- Driven gear of a quadcopter's rotor, 50 teeth, turning at up to 11,500 rpm with 5.7 mN m.
- Heights z are from the ground, radii from the vertical rotor axis.
- Pinion: nylon, 11 teeth, module 0.4, 20°, profile shift +0.25, thinned for 0.13 mm of backlash. Its axis is horizontal at z = 26 and crosses the rotor axis; teeth from radius 8.8 to 11.3, tip diameter 5.2, root 3.4.
- Shaft: steel, knurled to 2.0 mm from z = 19.4 to 23.0.
- Thrust face: an oil-filled sintered bronze bush, 2 mm bore and 4 mm outside, with its lower face at z = 23.5. It takes 0.6 N of lift from this wheel.
- Room: radius 11.5; ceiling at z = 24.5, but at 23.5 within radius 3.1; floor at z = 19, but at 20.3 beyond radius 10 on the pinion's side.
- About 0.2 mm total backlash in flight; no added grease. 120,000 a year.

Acetal runs dry against nylon, and against the bronze on the bush's own oil, and moulding makes the teeth for nothing once the tool exists.

Each tooth is the rack that rolls with the pinion at its own radius, so the flanks lean from 16° at radius 9.8 to 31° at radius 11. There the crest is only about 0.14 mm wide, and going further out would bring it to a point. That sets the outer end of the 1.2 mm face. The teeth rise from z = 23.2 to 24.1, which leaves 0.2 mm at both the pinion's tips and its roots.

The hub is 4.2 mm across and runs from z = 19.4 to the bush at 23.5. Its 1.96 mm bore presses on the knurl. The top of the hub is the thrust face: about 5 mm² under 0.6 N, or 0.12 MPa. At 11,500 rpm it rubs at about 1.9 m/s, which makes 0.22 MPa m/s, twice the 0.1 or so that plain acetal stands dry. Hover, with 0.27 N at 8,400 rpm, makes 0.07. So full throttle depends on the bush's oil, and the wear of this face there is still to be tested.

The web is 0.9 mm thick, with six 3.8 mm holes that lighten it. The mould parts in the middle of the web, with all teeth in one half.

The model, in FreeCAD:

```python
"""Crown wheel. It is pressed on flush with the shaft's end. Its boss carries the lift into the lower bush."""

import math
import FreeCAD as App
import Part
from FreeCAD import Vector

PLAY = 0.1
MOTOR_Z = 26
MODULE, PINION_TEETH, WHEEL_TEETH, PRESSURE_ANGLE = 0.4, 11, 50, 20
PINION_SHIFT = 0.25
WHEEL_BACKLASH = 0.07
CROWN_R, CROWN_TIP_Z, CROWN_ROOT_Z = (9.8, 11), 24.1, 23.2
WHEEL_Z, WHEEL_HUB_D, WHEEL_HOLE_D, WHEEL_HOLE_R = 22.3, 4.2, 3.8, 6
LOWER_BUSH_Z = 23.5
SHAFT_STOCK_D = 2.0
SHAFT_Z = (19.4, 38.4)
TIGHT = 0.04


def across(half):
    """A whole outline from its right half."""
    return [*half, *((-x, y) for x, y in reversed(half) if x)]


def outline(points):
    """A closed wire through the points."""
    return Part.makePolygon([*points, points[0]])


def polar(r, angle):
    return r * math.cos(math.radians(angle)), r * math.sin(math.radians(angle))


def involute(angle):
    return math.tan(angle) - angle


def pinion_half_tooth(r):
    """Half the angle that a pinion tooth takes at radius r."""
    pitch_r, alpha = MODULE * PINION_TEETH / 2, math.radians(PRESSURE_ANGLE)
    at_pitch = (math.pi / 2 + 2 * PINION_SHIFT * math.tan(alpha)) / PINION_TEETH
    return at_pitch + involute(alpha) - involute(math.acos(min(1, pitch_r * math.cos(alpha) / r)))


def crown_tooth(r):
    """A crown tooth's section at radius r: the rack that rolls with the pinion there."""
    rolling_r = r * PINION_TEETH / WHEEL_TEETH
    slope = math.tan(math.acos(MODULE * WHEEL_TEETH / 2 * math.cos(math.radians(PRESSURE_ANGLE)) / r))
    half = rolling_r * (math.pi / PINION_TEETH - pinion_half_tooth(rolling_r)) - WHEEL_BACKLASH / 2
    return across([(half + (MOTOR_Z - rolling_r - z) * slope, z) for z in (CROWN_ROOT_Z, CROWN_TIP_Z)])


low, high, bore, hub_r = SHAFT_Z[0], LOWER_BUSH_Z, (SHAFT_STOCK_D - TIGHT) / 2, WHEEL_HUB_D / 2
tooth = Part.makeLoft([outline([Vector(r, y, z) for y, z in crown_tooth(r)]) for r in CROWN_R], True, True)

profile = [(bore, low), (hub_r - 0.2, low), (hub_r, WHEEL_Z), (CROWN_R[1] + PLAY, WHEEL_Z), (CROWN_R[1] + PLAY, CROWN_ROOT_Z), (hub_r, CROWN_ROOT_Z),
           (hub_r - 0.3, high), (bore + 0.3, high), (bore, high - 0.3)]
wheel = Part.Face(outline([Vector(x, 0, z) for x, z in profile])).revolve(Vector(0, 0, 0), Vector(0, 0, 1), 360)
wheel = wheel.cut([Part.makeCylinder(WHEEL_HOLE_D / 2, CROWN_TIP_Z, Vector(*polar(WHEEL_HOLE_R, a), 0)) for a in range(0, 360, 60)])
wheel = wheel.fuse([tooth.rotated(Vector(0, 0, 0), Vector(0, 0, 1), (i + 0.5) * 360 / WHEEL_TEETH) for i in range(WHEEL_TEETH)])

result = wheel
Part.show(result)
```
